- Backs the thin skin of an incubator's door where the lock lever passes through, and stops the lever at both ends of its 45° turn.
- Datum: the lever's axis; x toward the door's middle; depth from the skin's inner face; mm.
- Skin: 1 mm steel. The door's side wall is at x = -36.
- Sleeve for the lever's bushes: 20 mm across, on the axis, fixed to this part.
- Crank on the axis: 4 thick, depth 50.2 to 54.2, arm toward +x, 28 long. At each end of its turn one straight flank lies level, 14 above or below the axis.
- Lock bar: an upright angle of 2 mm sheet. One leg is at x = -21 to -19, from depth 29 inward; the other reaches x = -5, from depth 56.4; at the crank a tab reaches x = 25, from depth 56.4 too.
- Lock bolt: enters at x = 38 through an 8 mm hole, to be left free.
- Worst load: 150 N on the lever, 146 from the axis.
- 1,500 a year.

The stop takes its load on a small edge. At 20 mm from the axis, 150 N on the lever becomes 150 × 146/20 = 1,100 N. On 3 mm sheet and a 4 mm crank that is 91 MPa, well below the 235 MPa of S235.

So the case is 3 mm sheet, laser cut and folded to a channel, welded into the door and coated with it. The base, 59 × 200 mm, spreads the lever's load over the skin and has a 20.2 mm hole for the sleeve.

Alone, the base is too weak round that hole. The stop's force acts on the crank, 51 mm above the base, and comes back through the sleeve: 1,100 × 51 = 56 N·m at the sleeve's root. Taken as a 3 mm plate clamped 30 mm from the axis, the base would see about 480 MPa there, twice the 235 MPa of S235, and yield. So a 3 mm tie plate, 60 mm tall, at depth 40 to 43 and x = -14 to 20, is welded round the sleeve and to the tall wall, and the force passes straight from one to the other. The crank is only 11 mm beyond the plate, which leaves the base 1,100 × 11 = 12 N·m, about 100 MPa. The plate itself carries 1,100 × 20 = 22 N·m in its own plane, 13 MPa. It clears the lock bar by 5 mm and the crank by 7.

The wall toward the door's middle is 54.2 mm tall, level with the crank's far face. A notch in its edge, 28 wide and 5.5 deep, lets the arm through, and the crank's level flanks land on its two sides. No separate stop is needed. This wall ends at x = 23, clear of the bolt's hole. The other wall lies against the door's side and is only 24 mm tall, 5 short of the lock bar.

The part in CadQuery (millimetres):

```python
"""Lock case, drawn in the incubator's coordinates.

The lever's axis is at x = -303, z = 434; depth runs along +y from the skin's inner face at y = -91.
"""

import cadquery as cq

WIDTH = 680
SHEET = 1
HALF = WIDTH / 2
DOOR_OUT = -92
DOOR_SKIN = DOOR_OUT + SHEET
LEVER_X = -303
LEVER_Z = 434
CRANK_R = 16
CRANK_HUB = 14
CRANK_T = 4
SLEEVE_D = 20
SLEEVE_L = 48
CASE_W = 59
CASE_L = 200
CASE_T = 3
SHIM_T = 1
SPRING_H = 1.2
CRANK_DEEP = SLEEVE_L + 1 + SHIM_T + SPRING_H
LOW = 24
HIGH = CRANK_DEEP + CRANK_T - SHEET
TIE_DEEP = 40
TIE_H = 60
TIE_REACH = 14  # past the lever's axis, toward the lock bar

# Sheet bent to a U, with inner bend radius CASE_T
case = (
    cq.Workplane("XY", origin=(SHEET - HALF, DOOR_SKIN, LEVER_Z))
    .polyline([
        (0, 0),
        (CASE_W, 0),
        (CASE_W, HIGH),
        (CASE_W - CASE_T, HIGH),
        (CASE_W - CASE_T, CASE_T),
        (CASE_T, CASE_T),
        (CASE_T, LOW),
        (0, LOW),
    ])
    .close()
    .extrude(CASE_L / 2, both=True)
    .edges("|Z").edges(">>Y[1]").fillet(CASE_T)
    .edges("|Z").edges("<Y").fillet(2 * CASE_T)
)

# Tie plate, welded to the high flange and round the sleeve; it keeps the stop's force off the base
tie = (
    cq.Workplane("XY", origin=(LEVER_X - TIE_REACH, DOOR_SKIN + TIE_DEEP, LEVER_Z))
    .box(SHEET - HALF + CASE_W - CASE_T - LEVER_X + TIE_REACH, CASE_T, TIE_H, centered=(False, False, True))
)

# Hole for the lever sleeve, through the base and the tie plate
sleeve_hole = (
    cq.Workplane("XZ", origin=(LEVER_X, DOOR_OUT, LEVER_Z))
    .circle((SLEEVE_D + 0.2) / 2)
    .extrude(SLEEVE_L, both=True)
)

# Window for the crank, open at the edge of the high flange
crank_window = (
    cq.Workplane("XY", origin=(LEVER_X + CRANK_R + 5, DOOR_OUT + CRANK_DEEP + CRANK_T / 2, LEVER_Z))
    .box(12, CRANK_T + 3, 2 * CRANK_HUB)
)

result = case.union(tie).cut(sleeve_hole).cut(crank_window)
```
